We need a solid seat between a robot arm's head plate and the belt that works its telescope. The belt is held still here, and the arm's weight hangs on it.

The belt is 16 mm wide with a 2 mm back. It runs parallel to the head plate, its toothed land 29.1 mm from the plate's face, and its back is toward the plate. A toothed counter-plate, 120 mm long, grips the belt from the other side. It has six M4 threads, at −40, 0 and 40 mm along the belt and 13 mm each side of the belt's middle. The head plate has matching holes, through which the screws enter.

A guide block stands 18 mm from the belt's middle on one side. The net pull along the belt reaches 880 N and changes at every start and stop. Make 30 a year.

A plain block fills the gap: 29.1 mm high, so the belt runs straight and isn't bent where it is clamped.

In the face toward the belt is a channel, 17 mm wide and 2 mm deep. The 16 mm belt lies in it with its back on the floor, and the block's two shoulders bear on the toothed plate. Tightening the screws therefore can't crush the belt.

The length is 120 mm, like the counter-plate. That also steadies the block: 880 N at 29.1 mm tips it with 26 N m, which its long base turns into only about 90 N in each of the two farthest screws. The width is 34 mm, which leaves 1 mm to the guide block.

Six 4.5 mm holes go right through, so the long screws clamp head plate, block, belt and toothed plate in one stack. 6061 plate, milled and anodised, is light and needs no tooling.

CAD program (OpenSCAD, mm):

```openscad
// Head anchor. z = 0 is the face that bears on the toothed plate; the head plate's face is at z = 29.1. The belt runs along x.

$fn = 96;

clear = 4.5;  // M4, ISO 273, medium
guide_block_h = 40;  // ISO 12090 ball guide, size 25
belt_back = 2;

telescope_r = 30.9;
belt = 16;

clamp_l = 120;
clamp_w = 34;
hole_xs = [-40, 0, 40];
hole_gap = 26;

stage_d = 40;
head_y = stage_d / 2 + guide_block_h;
height = head_y - telescope_r;

eps = 0.01;

// Bears on the toothed plate; its channel takes the belt's back.
module anchor_body() {
    difference() {
        translate([-clamp_l / 2, -clamp_w / 2, 0])
            cube([clamp_l, clamp_w, height]);

        translate([-clamp_l / 2 - eps, -(belt + 1) / 2, -eps])
            cube([clamp_l + 2 * eps, belt + 1, belt_back + eps]);

        for (x = hole_xs, y = [-hole_gap / 2, hole_gap / 2])
            translate([x, y, -eps])
                cylinder(d = clear, h = height + 2 * eps);
    }
}

anchor_body();
```
